A shopping robot must notice when its nose touches something. A rubber switch strip runs round the nose; this part spreads any touch onto it and is the red line people see. Datum: the shell's foremost point, at the height of the strip's middle.
- Switch strip: 10 mm high, 6 mm thick, stuck to the shell, ending 107 mm behind the datum on both sides. It needs up to 2 mm of squeeze. The bumper is carried by the strip alone.
- Shell in plan at this height: nose radius about 550 mm, corners about 130 mm, sides almost straight, about 395 mm apart at the strip's ends.
- The shell leans out below the strip; its lower edge stands 8 to 9 mm further out.
- A wall must touch the bumper first and trip the switch before it meets the shell.
- 60 a year; indoors.

To trip the switch before a wall meets the shell's lower edge, the bumper must stand out by that edge's 8 to 9 mm plus the 2 mm of travel. I put its crest 11 to 12 mm out from the shell.

The section is a channel 16 mm high that wraps the strip, with about 5 mm of material in front of it. The channel has 0.3 mm of play above and below the strip and slides on from the front, but its closed ends reach nearly 4 mm in behind the strip's ends. Both tips must be sprung outward by that much on the way, which strains the nylon by only about 0.1%. Its lips end 2 mm from the shell, which leaves the travel free. Beyond the strip's ends the channel closes, and the slanting tips hide the rubber.

The shape curves in plan and follows a leaning wall, and there are 60 a year. I sinter it in PA12 in one piece, then sand it and paint it red. Nylon is tough enough for repeated knocks, and the process allows the undercut channel.

CAD program (build123d, mm):

```python
"""Front bumper. +x points to the rear and +z up; the brief's datum lies at about x = -234, y = 0, z = 281."""

from functools import cache
from math import cos, radians, sin
from build123d import *

PLAN_FRONT = -222
PLAN_ARCS = [(530, 9), (110, 81), (700, 109), (126, 170), (220, 180)]  # radius, heading at its end
PLAN_FLAT = 4  # a flat between two arcs
FAR = 1200
BASKET_REAR = 232
BASKET_CORNER = 15
LOWER_ROWS = [(100, 28.3, 6), (150, 27.7, 6), (195, 26.8, 6), (245, 23.8, 6.5), (289, 18, 7)]
BUMPER_ROWS = [(273, 27.5), (275.5, 29), (281, 30), (286, 29), (289, 26.5)]
BUMPER_SHIFT = 6
EDGE_Z, EDGE_H, EDGE_T, EDGE_ENDS, BUMPER_TRAVEL = 281, 10, 6, (-127, 220), 2  # the bumper floats on the switch strip; 220 isn't used here
FRONT_BUMPER_EDGE = [(-300, 272, 0), (-119, 272, 16), (-109, 295, 0)]


def polar(r, angle, centre=(0, 0)):
    return centre[0] + r * cos(radians(angle)), centre[1] + r * sin(radians(angle))


def plan_arcs(basket=False):
    """The left half of the plan from the front to the rear: centre, radius, first and last heading of each arc."""
    arcs, point, heading = [], (PLAN_FRONT, PLAN_FLAT / 2), 0
    for radius, end in PLAN_ARCS[:3] + [(BASKET_CORNER, 180)] if basket else PLAN_ARCS:
        flat = PLAN_FLAT
        if basket and end == 180:
            flat = (BASKET_REAR - point[0] - radius * (1 + cos(radians(heading)))) / sin(radians(heading))
        centre = polar(radius, heading, polar(flat, heading - 90, point))
        arcs.append((centre, radius, heading, end))
        point, heading = polar(-radius, end, centre), end
    return arcs


def plan(grow=0, shift=0, basket=False):
    with BuildSketch() as outline:
        with BuildLine():
            last = (PLAN_FRONT - grow + shift, 0)
            for (x, y), radius, first, end in plan_arcs(basket):
                start, middle, stop = (polar(-radius - grow, a, (x + shift, y)) for a in (first, (first + end) / 2, end))
                Line(last, start)
                ThreePointArc(start, middle, stop)
                last = stop
            Line(last, (last[0], 0))
            mirror(about=Plane.XZ)
        make_face()
    return outline.face()


def block(x0=-FAR, x1=FAR, y0=-FAR, y1=FAR, z0=-FAR, z1=FAR):
    return Solid.make_box(x1 - x0, y1 - y0, z1 - z0, Plane((x0, y0, z0)))


def keep(*shapes):
    add(shapes, mode=Mode.INTERSECT)


def remove(*shapes):
    add(shapes, mode=Mode.SUBTRACT)


@cache
def skin(rows, inset=0):
    """The smooth body through rows of the plan; inset gives the room inside it."""
    return Solid.make_loft([Pos(0, 0, z) * plan(grow - inset, shift).outer_wire() for z, grow, shift in rows])


def lower_skin(inset=0):
    return skin(tuple(LOWER_ROWS), inset)


def above(edge, rise=0):
    """All that lies above a side view's edge of straights and radii, moved up square to itself by rise."""
    with BuildPart() as room:
        with BuildSketch(Plane.XZ) as side:
            Polygon(*[(x, z) for x, z, r in edge], (edge[-1][0], FAR), (edge[0][0], FAR), align=None)
            for x, z, r in edge[1:-1]:
                fillet(side.vertices().sort_by_distance((x, z, 0))[0], r)
            if rise:
                offset(amount=-rise, kind=Kind.INTERSECTION)
        extrude(amount=FAR / 2, both=True)
    return room.solid()


def edge_band(play=0):
    return lower_skin(-EDGE_T) & block(z0=EDGE_Z - EDGE_H / 2 - play, z1=EDGE_Z + EDGE_H / 2 + play)


edge = FRONT_BUMPER_EDGE
reach = block(x1=EDGE_ENDS[0] + BUMPER_TRAVEL)

with BuildPart() as strip:
    add(skin(tuple((z, grow, BUMPER_SHIFT) for z, grow in BUMPER_ROWS)))
    keep(above(edge))
    remove(lower_skin(-BUMPER_TRAVEL))
    remove(edge_band(0.3) & reach)

result = strip.part
```
